- Job: the fixed end of a telescopic spring strut on a delivery robot's wheel suspension. It guides the strut's rod and takes the push of two springs.
- Datum: the axis of the 8 mm cross pin that holds it between two steel cheeks, 33 mm apart.
- Rod: hard-chromed, 13.9 mm, sliding along the strut's axis. It is slotted, so the pin passes through it too.
- Outer spring: a coil, 32 mm outside and 26.4 mm inside. Its far seat is 82 mm from the datum, and it must be 68 mm long as fitted.
- Inner spring: polyurethane, 22 mm outside, carried on the rod. Its far end is 77 mm from the datum; it is 44 mm long and should just touch when the robot is empty.
- Motion: the rod moves 10 mm in and 13 mm out, and the strut swings a few degrees on its pin.
- Load: 1.9 kN with the wheel at full bump.
- Indoor dust, no greasing. 3,000 a year.

The sleeve has to be a bearing and a spring seat at once, without grease. Acetal slides well on chromed steel, so the part needs no separate bush. It is turned from bar, reamed 14 mm for the rod, and cross-drilled and reamed 8 mm for the pin.

The body is 32 mm across. That backs the whole coil and leaves 0.5 mm to each cheek. Its shoulder lies 14 mm from the pin, which sets the coil to 82 - 14 = 68 mm. A 25.8 mm spigot centres the coil with 0.3 mm all round and ends 33 mm from the pin, exactly where the 44 mm inner spring begins.

The pin bears on 9 mm of wall at each side: 1,900 / (8 x 18) = 13 MPa. The inner spring presses on a ring from 14 to 22 mm, 226 mm², at about 8 MPa. Acetal stands both. The bore is 43 mm long, three rod diameters, which keeps the rod from cocking.

The part in CadQuery (millimetres):

```python
"""Strut sleeve."""

import cadquery as cq

GAP = 0.3
HORN = (-18, 128)
STRUT_PIN = (-118, 128)
PIN_D = 8
STRUT_L = HORN[0] - STRUT_PIN[0]
ROD_D = 14
ROD_SEAT = 18
SLEEVE_SEAT = 14
STRUT_SPRING = dict(wire=2.8, outer=32, active_coils=7, free_length=89, fitted_length=STRUT_L - ROD_SEAT - SLEEVE_SEAT)
STRUT_BUFFER, ROD_SPIGOT = (22, 13.5, 44), 5  # the load spring inside the coil, which grips the rod
SLEEVE_SPIGOT = STRUT_SPRING["fitted_length"] - STRUT_BUFFER[2] - ROD_SPIGOT

SEAT_R, SPIGOT_R = STRUT_SPRING["outer"] / 2, STRUT_SPRING["outer"] / 2 - STRUT_SPRING["wire"] - GAP
SLEEVE_PROFILE = [(SEAT_R - 1, -10), (SEAT_R, -9), (SEAT_R, SLEEVE_SEAT), (SPIGOT_R, SLEEVE_SEAT), (SPIGOT_R, SLEEVE_SEAT + SLEEVE_SPIGOT - 1), (SPIGOT_R - 1, SLEEVE_SEAT + SLEEVE_SPIGOT)]


def cross_hole(y, z, d):
    """A hole along x through the piece that is being built."""
    return cq.Workplane("YZ").center(y, z).circle(d / 2).extrude(100, both=True)


def make_strut_sleeve():
    return (
        cq.Workplane("XZ")
        .polyline([(ROD_D / 2, SLEEVE_PROFILE[0][1]), *SLEEVE_PROFILE, (ROD_D / 2, SLEEVE_PROFILE[-1][1])])
        .close()
        .revolve(360, (0, 0, 0), (0, 1, 0))
        .cut(cross_hole(0, 0, PIN_D))
    )


result = make_strut_sleeve()
```
